Design the leg-side half of a splash-proof, strap-mounted sensor case, 2,000 a year; x runs along the strap, z up from the skin. The front shell's rim has corners (x,y,radius) (-24.2,-106.8,5), (0,-92.8,400), (35,-70,21), (33,18,1200), (26.6,93.8,9.5), (-28.6,55.8,50), (-32.7,-97.8,4), a 1.2 lip, a skirt whose inside stands in from the rim by 2.1 at z=3 and by 2.7 (flanks) and 2.45 (ends) at z=9 (on the short side that cuts off the upper tip by 2.7 at z=3 and 3.5 at z=9), a sealing ledge at z=9 for 1.5 foam, and screw bosses down to z=5.5 at (-25.5,-86.5), (-10.5,-88.5), (7,-78.8), (26.5,-57.5), (27,-33), (24,33.5), (20,68.5), (-11,57.5), (-22,33.5), (-24.2,-33.5). It carries two 3x48 pins along y at x=-22.9 and 25.6, z=6.5, each pulled outward with 100 N by wet 38 mm webbing that bends 40 degrees toward the leg; a 34x51.5x10 cell at (3,24); a 35x6 antenna at (-20.8,-76.9), turned 9 degrees; a 27.5x8.2 contact face at (0,-40); an 11.5x2.5 key at (11.4,-38.4) with its stop at z=7.2, screwed 12.5 to either side along y; a 1.5 pad; and boards at z=12.5 (main), 8 (contacts) and 8 (sensor), screwed at (-13,-15), (14.5,-15), (19.3,-40), (-8.5,-78.5); (0,-59.5), (0,-20.5); (1,65.8), (18,60.5). The main board has 2.0 dowel holes at (-13.5,-29) and (15,-57), the sensor board at (9,69.4) and (21.3,55.5); the main board's reset contact is probed from below at (-7.3,-68.5).

So many mountings on one floor suit an injection moulding in PC-ABS, with everything drawn along z. The floor is 2 mm thick, and the tall walls have at least 0.5 degree of draft.

Wet webbing must stay outside the seal. A curb therefore rises to z=8 and runs in behind each pin's bay, leaving 1.0 mm for the 1.5 mm foam. Each pin end bears 4.5 mm long: 50 N / (4.5 × 3) = 3.7 MPa. The two pulls oppose each other, so two 1.8 mm ribs tie the bays together. The floor's edge is rounded to 1 mm where the webbing bends over it.

Screw wells stop at z=5.5 and meet the shell's bosses, which sets the foam's squeeze. Board bosses are 4.2 mm across with 1.6 mm pilots for 2 mm screws. Dowels place the main and sensor boards. A wall 37 mm long and 9 mm high carries the antenna. The underside is recessed 0.9 mm for the pad, which also covers five open holes, a pinhole and a blind hole.

The model, in build123d:

```python
"""Back plate."""

import math
from functools import cache
from build123d import *

RIM = [(-24.2, -106.8, 5), (0, -92.8, 400), (35, -70, 21), (33, 18, 1200), (26.6, 93.8, 9.5), (-28.6, 55.8, 50), (-32.7, -97.8, 4)]
FACE_RADII = [0.8, 380, 14, 1180, 7.5, 30, 0.8]  # the same corners round the flat face
TIP_LEAN = 1.3  # the cut-off corner of the upper tip leans in so much faster than a flank
PAD_TIP_R = 10
SKIN = [(1.5, 0, 0), (4, 0.15, 0.13), (6.5, 0.4, 0.27), (8.5, 0.9, 0.42), (10, 1.55, 0.68), (11.5, 2.45, 1.35), (13, 3.6, 2.75), (14.5, 5, 4.7), (16, 6.7, 6.8), (18, 9.4, 9.6), (20, 13, 12.5)]
ROOM = [(3, 2.08, 2.08), (4.5, 2.2, 2.16), (6, 2.4, 2.26), (7.5, 2.72, 2.42), (9, 3.28, 2.74), (10.3, 4.05, 3.35), (11.5, 4.95, 4.3), (13, 6.35, 6), (14.5, 8, 8.1), (16.3, 10.45, 10.65), (18, 13.45, 13.1)]
SKIRT = [ROOM[0], (9, 2.7, 2.45)]  # the room's lower part runs straight up to the ledge that presses the gasket
LEDGE_Z = SKIRT[-1][0]
WALL = 2
RIB = 1.2
DRAFT = 2
FINE_DRAFT = 1  # ribs, bosses and holes
LEAST_DRAFT = 0.5  # the tall ones
LIP = 1.2
LIP_PLAY = 0.15
SHUT_PLAY = 0.2  # over the plate's edge and the anchor pins and round the curb, so that the screws clamp boss on boss
ROOT_R = 0.4  # at the foot of ribs and bosses
TIE_L = 9
UP = (Align.CENTER, Align.CENTER, Align.MIN)
PLAY = 0.1  # round whatever lies in an opening
PAD_T = 1.5
BORDER = 3.3
PLATE_RIM_Z, PLATE_RIM_R = 0.6, 0.7
PLATE_TOP = PAD_T + WALL
CASE_SCREWS = [(-25.5, -86.5), (-10.5, -88.5), (7, -78.8), (26.5, -57.5), (27, -33), (24, 33.5), (20, 68.5), (-11, 57.5), (-22, 33.5), (-24.2, -33.5)]
WELL_D, WELL_SEAT, WELL_TOP = 4.6, 3.5, 5.5
OPEN_HOLES = [(-24, -94), (23.5, -64.2), (18.3, -30), (16, 75), (-15.3, 51.3)]
OPEN_HOLE_D = 5.6
BLIND_HOLE_AT, BLIND_HOLE_END = (-17.4, -22), 6.5  # it runs under the wall of a strap bay
MOUTH = 0.3  # the chamfer on holes and wells
GASKET_W, GASKET_T, GASKET_SQUEEZE, GASKET_R, GASKET_ROOM = 1.5, 1.5, 0.5, 2, 0.15
CURB_T, CURB_TOP = 1.7, LEDGE_Z - GASKET_T + GASKET_SQUEEZE
PINHOLE_AT, PINHOLE_D = (-7.3, -68.5), 1.6  # lets the factory's probe reach the board's reset contact before the pad goes on
PILOT_D, CLEAR_D, BOSS_D = 1.6, 2.3, 4.2
LEAD_IN = 0.5
DOCK_AT = (0, -40)
DOCK_L, DOCK_W = 27.5, 8.2
DOCK_FACE_Z = 0.3
SURROUND, SURROUND_R = 1.6, 0.6
KEY_AT = (11.4, -38.4)
KEY_L, KEY_W = 11.5, 2.5
KEY_FLANGE_T = 1.5
KEY_PLAY = 0.2
SEAL_L = 18
SEAL_W = 9
SEAL_T = 3
SEAL_SQUEEZE = 0.8
COLLAR_WALL = 1.5
COLLAR_TOP = PLATE_TOP + KEY_FLANGE_T
STOP_SCREW_PITCH = 25
STOP_Z = COLLAR_TOP + SEAL_T - SEAL_SQUEEZE
STOP_SCREWS = [(KEY_AT[0], KEY_AT[1] + side * STOP_SCREW_PITCH / 2) for side in (-1, 1)]
BOARD_Z, BOARD_T = 12.5, 1.2
BRACES = (-15, -4.5)  # y of the ribs that tie the two strap bays together
BOARD_SCREWS = [(-13, BRACES[0]), (14.5, BRACES[0]), (19.3, -40), (-8.5, -78.5)]  # the third stands beside the switch
DOWELS = [(-13.5, -29), (15, -57)]
DOWEL_D = 1.8
DOWEL_POST_D = 3
DOCK_BOARD_Z = 8
DOCK_SCREW_PITCH = 39
DOCK_SCREWS = [(DOCK_AT[0], DOCK_AT[1] + side * DOCK_SCREW_PITCH / 2) for side in (-1, 1)]
SENSOR_BOARD_Z = 8
SENSOR_SCREWS = [(1, 65.8), (18, 60.5)]
SENSOR_DOWELS = [(9, 69.4), (21.3, 55.5)]
ANTENNA_L = 35
MAST_AT = (-21.5, -77)
MAST_L = ANTENNA_L + 2
MAST_T = 1.5
MAST_H = 9
MAST_ANGLE = 9  # the wall starts clear of the dock's lead and runs past a case screw into the upper tip
CELL_AT = (3, 24)
CELL_L = 51.5
CELL_W = 34
CELL_ROOM, FENCE_H = 0.6, 5.5
SIDE_FENCES = [(-1, -10, 26), (-1, 18, 7), (1, 18, 7)]  # side, middle along the cell, length; a strap bay's wall is the fourth
FOOT_FENCE_L, FOOT_FENCE_X = 14, 4
STRAP_W, STRAP_T = 38, 1.5
EXIT_W = STRAP_W + 1
PIN_D, PIN_L = 3, 48  # a tab spreads its 100 N over the whole span: 190 MPa, half of what drawn rod bears
PIN_Z = PLATE_TOP + STRAP_T + PIN_D / 2
BAY_BACK, BAY_R = PIN_D / 2 + STRAP_T + 0.3, 1
PIN_END_PLAY, SEAT_R = 0.3, 1.5
BAY_L = PIN_L + 2 * PIN_END_PLAY
CRADLE_T = 2.4  # the rib under each end of a pin; the cheek that takes the pull runs on to the bay's end
GUSSET_T, GUSSET_ROOM = 1.8, 0.5  # from each end of a bay to the nearest screw well
EXIT_R, RELIEF_W = 1, STRAP_W + 0.6  # the plate's edge where a tab bends over it
PINS_X = RING_PIN_X, SOCKET_PIN_X = -22.9, 25.6


def inset(corners, by):
    """The corners with every side moved inward, all alike or each by its own amount."""
    by = by if isinstance(by, list) else [by] * len(corners)
    points = [Vector(x, y) for x, y, _ in corners]
    normals = [Vector(0, 0, 1).cross((b - a).normalized()) for a, b in zip(points, points[1:] + points[:1])]
    moved = []
    for k, (x, y, r) in enumerate(corners):
        m, n = normals[k - 1], normals[k]
        turn = m.cross(n).Z
        moved.append((x + (by[k - 1] * n.Y - by[k] * m.Y) / turn, y + (by[k] * m.X - by[k - 1] * n.X) / turn, r - by[k] * math.copysign(1, turn)))
    return moved


def arcs(corners):
    """Start, middle and end of the arc at each corner."""
    points = [Vector(x, y) for x, y, _ in corners]
    found = []
    for k, point in enumerate(points):
        back, on = (points[k - 1] - point).normalized(), (points[(k + 1) % len(points)] - point).normalized()
        half, r = math.radians(back.get_angle(on)) / 2, corners[k][2]
        found.append((point + back * (r / math.tan(half)), point + (back + on).normalized() * (r / math.sin(half) - r), point + on * (r / math.tan(half))))
    return found


def outline(corners, z=0):
    """A sketch of straight sides and round corners at height z."""
    bends = arcs(corners)
    with BuildSketch(Plane.XY.offset(z)) as sketch:
        with BuildLine():
            for bend, following in zip(bends, bends[1:] + bends[:1]):
                ThreePointArc(*bend)
                Line(bend[2], following[0])
        make_face()
    return sketch.sketch


def level(flank, end, wall=0):
    """The shell's corners at one level; they tighten from the rim to the face."""
    corners = inset(RIM, [end, end, flank, flank, end, flank, flank * TIP_LEAN])
    share = max(flank - wall, 0) / SKIN[-1][1]
    return [(x, y, max(rim[2] + (face - rim[2]) * share - wall, 0.6)) for (x, y, _), rim, face in zip(corners, RIM, FACE_RADII)]


@cache
def dome(levels, wall=0):
    with BuildPart() as solid:
        loft([outline(level(flank, end, wall), z) for z, flank, end in levels])
    return solid.part


def pad_corners(by):
    """The rim with its upper tip run out and rounded, moved inward."""
    (ax, ay, _), (bx, by_, _), (cx, cy, _), (dx, dy, _) = RIM[1], RIM[0], RIM[-2], RIM[-1]
    tip = Axis((ax, ay, 0), (bx - ax, by_ - ay, 0)).intersect(Axis((cx, cy, 0), (dx - cx, dy - cy, 0)))
    return inset([(tip.X, tip.Y, PAD_TIP_R), *RIM[1:-1]], by)


def to_rim(x, y):
    """The way from a point to the nearest place on the rim, in degrees."""
    way = outline(RIM).wire().closest_points(Vertex(x, y, 0))[0] - Vector(x, y)
    return math.degrees(math.atan2(way.Y, way.X))


def pin_ends(out, y):
    """A place at both ends of both anchor pins, so far toward the strap; a negative distance lies toward the pod's middle."""
    return [(x + out * math.copysign(1, x), side * y) for x in PINS_X for side in (-1, 1)]


def bays(z, length=BAY_L, grow=0):
    """A sketch of both strap bays at height z, from behind the anchor pins out past the rim, larger all round by grow."""
    reach = 20
    with BuildSketch(Plane.XY.offset(z)) as sketch:
        with Locations(*[(x + math.copysign(reach / 2 - BAY_BACK, x), 0) for x in PINS_X]):
            RectangleRounded(reach + 2 * grow, length + 2 * grow, max(BAY_R + grow, ROOT_R))
    return sketch.sketch


def gasket_line():
    """The corners of the gasket's middle line: close inside the shell's skirt, and in behind each strap bay."""
    run = [(x, y, max(r, GASKET_R)) for x, y, r in inset(level(*SKIRT[-1][1:], WALL), GASKET_ROOM + GASKET_W / 2)]
    end, back = (BAY_L + CURB_T) / 2, BAY_BACK + CURB_T / 2
    across = {y: (outline(run).face() & Edge.make_line((-100, y), (100, y))).bounding_box() for y in (-end, end)}
    socket_bay = [(across[-end].max.X, -end), (SOCKET_PIN_X - back, -end), (SOCKET_PIN_X - back, end), (across[end].max.X, end)]
    ring_bay = [(across[end].min.X, end), (RING_PIN_X + back, end), (RING_PIN_X + back, -end), (across[-end].min.X, -end)]
    return [*run[:3], *[(x, y, GASKET_R) for x, y in socket_bay], *run[4:6], *[(x, y, GASKET_R) for x, y in ring_bay], run[6]]


GASKET = gasket_line()


@cache
def exit_reliefs():
    """What the plate's edge loses at both exits, so that it can't chafe the tabs."""
    with BuildPart() as rounded:
        extrude(outline(inset(RIM, LIP + LIP_PLAY - 0.02), PLATE_TOP + 0.02), amount=-WALL)
        fillet(rounded.faces().sort_by(Axis.Z)[-1].edges(), EXIT_R)
    with BuildPart() as reliefs:
        with BuildSketch(Plane.XY.offset(PLATE_TOP - EXIT_R)):
            Rectangle(200, RELIEF_W)
        extrude(amount=EXIT_R + 0.5, taper=-3)
        add(rounded.part, mode=Mode.SUBTRACT)
    return reliefs.part


@cache
def plate_walls():
    """What stands on the plate close inside the shell: the curb, the screw wells, and the strap bays with the cradles of the anchor pins."""
    ways = [to_rim(*place) for place in CASE_SCREWS]
    within = dome(tuple((z, flank + SHUT_PLAY, end + SHUT_PLAY) for z, flank, end in SKIRT), WALL + SHUT_PLAY)
    with BuildPart() as seats:
        with BuildSketch(Plane.XY.offset(PIN_Z - PIN_D / 2)):
            with Locations(*[(x, 0) for x in PINS_X]):
                Rectangle(PIN_D + 2 * PLAY, BAY_L)
        extrude(amount=PIN_D + 1, taper=-LEAST_DRAFT)
        fillet(seats.edges().filter_by(Axis.Y).group_by(Axis.Z)[0], SEAT_R)
    with BuildPart() as walls:
        extrude(outline(RIM, PLATE_TOP), amount=CURB_TOP - PLATE_TOP)
        extrude(outline(inset(GASKET, CURB_T / 2), PLATE_TOP), amount=CURB_TOP - PLATE_TOP, taper=-LEAST_DRAFT, mode=Mode.SUBTRACT)
        with BuildSketch(Plane.XY.offset(PLATE_TOP)):  # each well runs into the curb
            with Locations(*[Location(place, way) * Pos(TIE_L / 2, 0) for place, way in zip(CASE_SCREWS, ways)]):
                SlotCenterToCenter(TIE_L, WELL_D + 2 * RIB)
        extrude(amount=WELL_TOP - PLATE_TOP, taper=DRAFT)
        with BuildSketch(Plane.XY.offset(PLATE_TOP)):
            with Locations(BLIND_HOLE_AT):
                Circle(OPEN_HOLE_D / 2 + RIB)
        extrude(amount=CURB_TOP - PLATE_TOP, taper=FINE_DRAFT)
        with BuildSketch(Plane.XY.offset(PLATE_TOP)):  # gussets
            for end in pin_ends(0, BAY_L / 2):
                x, y = min(CASE_SCREWS, key=lambda place: math.dist(place, end))
                stop = y - math.copysign(BOSS_D / 2 + GUSSET_ROOM, y)
                with Locations((x, (end[1] + stop) / 2)):
                    Rectangle(GUSSET_T, abs(stop - end[1]))
        extrude(amount=CURB_TOP - PLATE_TOP, taper=FINE_DRAFT)
        extrude(bays(PLATE_TOP, EXIT_W), amount=CURB_TOP - PLATE_TOP, taper=-LEAST_DRAFT, mode=Mode.SUBTRACT)
        add(seats.part, mode=Mode.SUBTRACT)
        cored = (BAY_L - EXIT_W) / 2 - CRADLE_T - PLAY, BAY_BACK + PIN_D / 2 - PLAY
        with BuildSketch(Plane.XY.offset(PLATE_TOP)):  # cored out under and behind each pin's end; the blind hole keeps its wall
            with Locations(*pin_ends((PIN_D - cored[1]) / 2, (EXIT_W + cored[0]) / 2 + CRADLE_T)):
                RectangleRounded(cored[1], cored[0], BAY_R)
            with Locations(BLIND_HOLE_AT):
                Circle(OPEN_HOLE_D / 2 + RIB, mode=Mode.SUBTRACT)
        extrude(amount=CURB_TOP - PLATE_TOP, taper=-LEAST_DRAFT, mode=Mode.SUBTRACT)
        add(within, mode=Mode.INTERSECT)
    return walls.part


@cache
def make_back_plate():
    reliefs, walls = exit_reliefs(), plate_walls()
    with BuildPart() as plate:
        extrude(outline(inset(RIM, LIP + LIP_PLAY), PLATE_TOP), amount=PLATE_RIM_Z - PLATE_TOP, taper=DRAFT)
        fillet(plate.faces().sort_by(Axis.Z)[0].edges(), PLATE_RIM_R)
        add(reliefs, mode=Mode.SUBTRACT)
        extrude(outline(pad_corners(BORDER), PAD_T), amount=-PAD_T, taper=-DRAFT, mode=Mode.SUBTRACT)  # recess for the pad
        with BuildSketch(Plane.XY.offset(PAD_T)):  # surround of the contacts
            with Locations(DOCK_AT):
                SlotOverall(DOCK_L + 2 * SURROUND, DOCK_W + 2 * SURROUND, rotation=90)
        extrude(amount=DOCK_FACE_Z - PAD_T, taper=DRAFT)
        fillet(plate.faces().sort_by(Axis.Z)[0].edges(), SURROUND_R)
        for places, top in ((DOWELS, BOARD_Z), (SENSOR_DOWELS, SENSOR_BOARD_Z)):  # posts with a dowel that places a board
            with Locations(*[(x, y, PLATE_TOP) for x, y in places]):
                Cone(DOWEL_POST_D / 2 + 0.05, DOWEL_POST_D / 2 - 0.1, top - PLATE_TOP, align=UP)
            with Locations(*[(x, y, top) for x, y in places]):
                Cone(DOWEL_D / 2, DOWEL_D / 2 - 0.05, BOARD_T + 2 * LEAD_IN, align=UP)
            chamfer(plate.edges(Select.LAST).group_by(Axis.Z)[-1], LEAD_IN / 2)
        add(walls)
        with BuildSketch(Plane.XY.offset(PLATE_TOP)):  # braces
            with Locations(*[(sum(PINS_X) / 2, y) for y in BRACES]):
                Rectangle(SOCKET_PIN_X - RING_PIN_X - 2 * BAY_BACK - CURB_T, GUSSET_T)
        extrude(amount=CURB_TOP - PLATE_TOP, taper=FINE_DRAFT)
        for places, top, deep in ((BOARD_SCREWS, BOARD_Z, PLATE_TOP + 1), (DOCK_SCREWS, DOCK_BOARD_Z, PAD_T + 1), (SENSOR_SCREWS, SENSOR_BOARD_Z, PAD_T + 1), (STOP_SCREWS, STOP_Z, PAD_T + 1)):  # bosses for the boards and the key's stop
            with Locations(*[(x, y, PLATE_TOP) for x, y in places]):
                Cone(BOSS_D / 2 + 0.15, BOSS_D / 2, top - PLATE_TOP, align=UP)
            with Locations(*[(x, y, deep) for x, y in places]):
                Cone(PILOT_D / 2 - 0.04, PILOT_D / 2 + 0.04, top - deep, align=UP, mode=Mode.SUBTRACT)
            with Locations(*[(x, y, top - LEAD_IN) for x, y in places]):
                Cone(PILOT_D / 2 - 0.15, PILOT_D / 2 + 0.35, LEAD_IN, align=UP, mode=Mode.SUBTRACT)
        with BuildSketch(Plane.XY.offset(PLATE_TOP)):  # fence round the cell
            with Locations(CELL_AT):
                for side, y, length in SIDE_FENCES:
                    with Locations((side * (CELL_W / 2 + CELL_ROOM + RIB / 2), y)):
                        Rectangle(RIB, length)
                with Locations((FOOT_FENCE_X, CELL_L / 2 + CELL_ROOM + RIB / 2)):
                    Rectangle(FOOT_FENCE_L, RIB)
        extrude(amount=FENCE_H, taper=FINE_DRAFT)
        with BuildSketch(Plane.XY.offset(PLATE_TOP)):  # the antenna's wall
            with Locations(Location(MAST_AT, MAST_ANGLE)):
                Rectangle(MAST_T, MAST_L)
        extrude(amount=MAST_H, taper=FINE_DRAFT)
        with BuildSketch(Plane.XY.offset(PLATE_TOP)):  # collar for the key's seal
            with Locations(KEY_AT):
                SlotOverall(SEAL_L, SEAL_W, rotation=90)
        extrude(amount=COLLAR_TOP - PLATE_TOP, taper=DRAFT)
        floors = plate.faces().filter_by(Plane.XY).filter_by_position(Axis.Z, PLATE_TOP - PLAY, PLATE_TOP + PLAY).sort_by(SortBy.AREA)[-4:]
        *inside, outside = floors.sort_by(lambda face: face.bounding_box().size.Y)  # the last is the ledge with the floors of the bays
        roots = [edge for face in inside for wire in face.inner_wires() for edge in wire.edges()]
        roots += [edge for face in inside for edge in face.outer_wire().edges() if abs(edge.center().Y) < BAY_L / 2 + CURB_T + PLAY]
        roots += [edge for edge in outside.edges() if abs(edge.center().Y) < EXIT_W / 2 + PLAY and min(abs(edge.center().X - x) for x in PINS_X) < BAY_BACK + PLAY]
        fillet(roots, ROOT_R)
        with BuildSketch(Plane.XY.offset(PLATE_TOP)):
            with Locations(KEY_AT):
                SlotOverall(SEAL_L - 2 * COLLAR_WALL, SEAL_W - 2 * COLLAR_WALL, rotation=90)
        extrude(amount=COLLAR_TOP - PLATE_TOP, taper=-DRAFT, mode=Mode.SUBTRACT)
        for places, d, end in ((CASE_SCREWS, WELL_D, WELL_SEAT), (OPEN_HOLES, OPEN_HOLE_D, PLATE_TOP), ([BLIND_HOLE_AT], OPEN_HOLE_D, BLIND_HOLE_END), ([PINHOLE_AT], PINHOLE_D, PLATE_TOP)):
            with Locations(*[(x, y, PAD_T) for x, y in places]):
                Cone(d / 2 + 0.05, d / 2 - 0.05, end - PAD_T, align=UP, mode=Mode.SUBTRACT)
                Cone(d / 2 + MOUTH, d / 2, MOUTH, align=UP, mode=Mode.SUBTRACT)
        with Locations(*[(x, y, PAD_T) for x, y in CASE_SCREWS]):
            Cylinder(CLEAR_D / 2, WELL_TOP, align=UP, mode=Mode.SUBTRACT)
        with BuildSketch(Plane.XY.offset(PLATE_TOP)):  # openings for the contacts and the key
            with Locations(DOCK_AT):
                SlotOverall(DOCK_L + 2 * PLAY, DOCK_W + 2 * PLAY, rotation=90)
            with Locations(KEY_AT):
                SlotOverall(KEY_L + 2 * KEY_PLAY, KEY_W + 2 * KEY_PLAY, rotation=90)
        extrude(amount=-PLATE_TOP, taper=-FINE_DRAFT, mode=Mode.SUBTRACT)
    return plate.part


result = make_back_plate()
```
